All four wheels of a light floor robot wear the same tyre: two pull, two only follow.

- Rim: acetal, 7 mm wide, 26 mm across, with a ridge 0.6 mm high and 1 mm wide round its middle that slopes down to both sides.
- Rolling diameter 32 to 33 mm.
- The following wheels run in pockets whose sides lie 5.4 mm from the wheel's middle at the mouth and lean in to 5 mm at the top of the tyre. Their 8.6 mm hubs may touch the sides; the tyre may not.
- Load up to 2.7 N a wheel. A pulling tyre transmits 1.6 N and often skids sideways.
- Smooth, dusty or damp hard floors, which it must not mark.
- Put on by hand or with a simple cone, and stays on without glue.
- 400,000 a year.

Grip, no glue and 400,000 pieces point to a moulded TPE ring, soft enough to strip off the core that forms its inner groove.

The bore copies the rim but is 0.7 mm smaller in diameter. That stretches the tyre by 0.7/25.3 = 2.8 %, and the groove over the ridge stops it from walking off in a sideways skid. It is moulded 32 mm across; the stretch adds about half a millimetre.

At 7 mm the tyre is as wide as the rim and 0.8 mm a side narrower than the hub. That is more than the pocket's sides lean in, so in a pocket the hub touches first.

The tread has two rows of 20 grooves, 1.3 mm wide and 0.7 mm deep, which give dust and water somewhere to go. The rows are staggered by half a pitch, and a plain rib 1.2 mm wide runs between them, so the wheel rolls evenly. The mould parts along that rib. The shoulders are rounded by 1 mm.

The part in CadQuery (millimetres):

```python
"""Tyre."""

import cadquery as cq

WHEEL_D = 32
RIM_D = 26
RIM_RIDGE = 0.6
TYRE_W = 7  # rim and tyre are narrower than the hub, so that only the hub meets the sides of an idler's pocket
TYRE_STRETCH = 0.7  # its bore is this much under the rim
TREADS, TREAD_W, TREAD_DEEP = 20, 1.3, 0.7


def rim_line(d):
    """The tyre's seat from one side to the middle: it rises to a ridge that keeps the tyre on."""
    r = d / 2
    return [(r - 0.1, TYRE_W / 2), (r, 1.5), (r + RIM_RIDGE, 0.5)]


def mirrored(line):
    return line + [(r, -z) for r, z in line[::-1]]


r, half = WHEEL_D / 2, TYRE_W / 2
tyre = (
    cq.Workplane("XZ")
    .polyline(mirrored([*rim_line(RIM_D - TYRE_STRETCH)[::-1], (r - 0.3, half), (r, 0.6)]))
    .close()
    .revolve(360, (0, 0), (0, 1))
    .edges(cq.selectors.RadiusNthSelector(-2))  # the outer rims of both sides
    .fillet(1)
)
for way in (1, -1):  # the two rows of grooves are staggered
    grooves = (
        cq.Workplane("XY", origin=(0, 0, way * 0.6))
        .polarArray(r, way * 90 / TREADS, 360, TREADS)
        .rect(2 * TREAD_DEEP, TREAD_W)
        .extrude(way * half)
    )
    tyre = tyre.cut(grooves)

result = tyre
```
